The outer shell of a gas cabinet's left door reaches from 1.5 to 450 mm left of the centreline and from 87.5 to 1636.5 mm above the floor, in line with a plinth and header whose corners have 20 mm radius. Caps close its head and foot, a flat liner lies 36 mm behind its face with a meeting strip along the free edge, both drilled 4.3 mm for rivets (the liner 19.5 and 436 mm out, the strip 19.5 mm out, five to a row at equal pitch from 158.5 to 1565.5 mm above the floor), and a window frame 250 x 300 mm inside, with 18 mm corners, sits behind it, centred 225 mm out and 1287 mm up. The door turns 110 degrees about an axis 11 mm from its outer side and 18 mm behind its face, with the body 40 mm behind the face; a stay 119 mm from the axis stops it against 100 N at 451 mm, and 30 m³/h of room air must enter low down at 2.5 m/s or less; 400 a year.

At the stop, 100 N acts 451 − 119 = 332 mm beyond the stay and bends the door with 33 Nm. A flat 1 mm sheet, less the window's 300 mm, has (1549 − 300) / 6 = 208 mm³ and would see 160 MPa. DC01 may yield at 140 MPa. The skin is therefore folded 36 mm deep with 28 mm returns, and the liner riveted to them makes a closed box. That keeps the sheet at 1 mm and the door light.

The outer front corner has the 20 mm radius of plinth and header. The corner behind it swings on a 20.4 mm radius about the pivot. The body is 22 mm from that axis, so 1.6 mm stays free.

Air enters through 45 slots of 20 × 4 mm, centred 169 mm above the floor. They have 3445 mm² in all, so 30 m³/h flows at 2.4 m/s. The window opening matches the inside of its frame. The skin is laser cut and folded, then welded to caps and frame and powder coated.

The model, in CadQuery:

```python
"""Left skin. Origin: on the centreline, in the plane of the door's face, at the skin's foot, 87.5 mm above the floor."""

import cadquery as cq

WIDTH = 900
HEIGHT = 1800
HALF = WIDTH / 2
THIN = 1
THICK = 3
CORNER, PLINTH, HEADER = 20, 85, 160
SOFFIT = HEIGHT - HEADER
RIVET_HOLE = 4.3
GAP, DOOR_T, DOOR_Z, DOOR_TOP = 3, 37, PLINTH + 2.5, SOFFIT - 3.5
DOOR_H, LINER_Y = DOOR_TOP - DOOR_Z, DOOR_T - THIN
WINDOW_X = 225
WINDOW_Z = 1287
WINDOW_W = 250
WINDOW_H = 300
WINDOW_R = 18
VENT_Z, VENT_SLOT, VENT_PITCH, VENT_COUNT = 169, (20, 4), (30, 12), (9, 5)
DOOR_RETURN = 28
CAP_RIVET_Z = 71
EDGE_RIVETS_X = (19.5, HALF - 14)
EDGE_RIVETS_Z = [CAP_RIVET_Z + k * (DOOR_H - 2 * CAP_RIVET_Z) / 4 for k in range(5)]

# Folded sheet: a tube with rounded bends, opened at the back between the returns
skin = (
    cq.Workplane("XY", origin=(GAP / 2, 0, 0))
    .box(HALF - GAP / 2, LINER_Y, DOOR_H, centered=False)
    .edges("|Z and (<X or >Y)")
    .fillet(2 * THIN)
    .edges("|Z and >X and <Y")
    .fillet(CORNER)
    .faces("|Z")
    .shell(-THIN)
)
opening = cq.Workplane("XY", origin=(GAP / 2 + DOOR_RETURN, LINER_Y - THIN, 0)).box(
    HALF - GAP / 2 - 2 * DOOR_RETURN, THIN, DOOR_H, centered=False
)

window = (
    cq.Workplane("XZ", origin=(WINDOW_X, 0, WINDOW_Z - DOOR_Z))
    .rect(WINDOW_W, WINDOW_H)
    .extrude(-THIN)
    .edges("|Y")
    .fillet(WINDOW_R)
)
vents = (
    cq.Workplane("XZ", origin=(WINDOW_X, 0, VENT_Z - DOOR_Z))
    .rarray(*VENT_PITCH, *VENT_COUNT)
    .slot2D(*VENT_SLOT)
    .extrude(-THIN)
)
rivets = (
    cq.Workplane("XZ", origin=(0, LINER_Y, 0))
    .pushPoints([(x, z) for x in EDGE_RIVETS_X for z in EDGE_RIVETS_Z])
    .circle(RIVET_HOLE / 2)
    .extrude(THICK, both=True)
)

result = skin.cut(opening).cut(window).cut(vents).cut(rivets).mirror("YZ")
```
